In each motor of a four-rotor racing craft this fixed part carries the winding and both bearings, and passes 2.8 N of lift and 0.03 N m to the arm; 8,000 are needed a year. Measured up from the arm's face, the stator has a 6.63 mm bore and sits from 5 to 11 mm, its coils hang down to 3.8 mm, and the turning rim, 17.7 mm across, starts at 4.2 mm; the bearings are 5 mm outside and 2.5 mm wide, one at 0.1 to 2.6 mm and one at 8.5 to 11 mm. Four M2 screws on a 12 mm circle, evenly spaced and 45 degrees off the arm's line, come up 2.5 mm from below, three 1 mm leads leave toward the arm, and the windings need cooling air.

Everything here is round about one axis, so the base is turned from 6061 bar, with vents and screw threads added on the mill.

The tube is 6.6 across, leaving 0.03 for glue in the stator, and a 7.6 collar stops the stator at 5 mm. The bearing seats are 4.99 for a light press, with 0.8 mm of wall outside the upper one. Between them the bore narrows to 4.2. That shoulder takes lift from the lower bearing and landing knocks from the upper one.

The flange is 16 across, narrower than the turning rim above it, and 2.8 thick, so the screws' 2.5 mm stays within it and 1 mm of air remains under the coils. Four vents, 4.4 wide and open at the edge, lie between the screws. They let air in, and one passes the three leads side by side.

CAD program (build123d, mm):

```python
"""Motor base. The arm and the leads lie toward -x."""

from build123d import *

MOTOR_CIRCLES = (9, 12)
BASE_D, BASE_T, BASE_CHAMFER, BASE_VENT_W, BASE_VENT_AT = 16, 2.8, 0.4, 4.4, 6.6
COLLAR_D, TUBE_D, TUBE_BORE, LEAD_IN = 7.6, 6.6, 4.2, 0.2
STATOR_H = 6
STATOR_Z = 5
BEARING_D, BEARING_W, BEARING_RECESS, BEARING_PRESS = 5, 2.5, 0.1, 0.01  # MR52ZZ
TUBE_TOP = STATOR_Z + STATOR_H


def section(*points):
    """The half section of a round piece, as (radius, height)."""
    with BuildSketch(Plane.XZ) as sketch:
        Polygon(*points, align=None)
    return sketch.sketch


SCREW_ANGLES = range(45, 360, 90)

seat, low, high = (BEARING_D - BEARING_PRESS) / 2, BEARING_RECESS + BEARING_W, TUBE_TOP - BEARING_W
profile = section((seat + LEAD_IN, 0), (BASE_D / 2, 0), (BASE_D / 2, BASE_T - BASE_CHAMFER), (BASE_D / 2 - BASE_CHAMFER, BASE_T), (COLLAR_D / 2, BASE_T),
                  (COLLAR_D / 2, STATOR_Z), (TUBE_D / 2, STATOR_Z), (TUBE_D / 2, TUBE_TOP - LEAD_IN), (TUBE_D / 2 - LEAD_IN, TUBE_TOP),
                  (seat + LEAD_IN, TUBE_TOP), (seat, TUBE_TOP - LEAD_IN), (seat, high), (TUBE_BORE / 2, high), (TUBE_BORE / 2, low), (seat, low), (seat, LEAD_IN))
with BuildPart() as base:
    revolve(profile, Axis.Z)
    with BuildSketch():
        with PolarLocations(BASE_VENT_AT + BASE_VENT_W / 2, 4):
            SlotCenterToCenter(BASE_VENT_W, BASE_VENT_W)
    extrude(amount=BASE_T, mode=Mode.SUBTRACT)
    with PolarLocations(MOTOR_CIRCLES[1] / 2, 4, SCREW_ANGLES[0]):
        Hole(1)  # M2

result = base.part
```
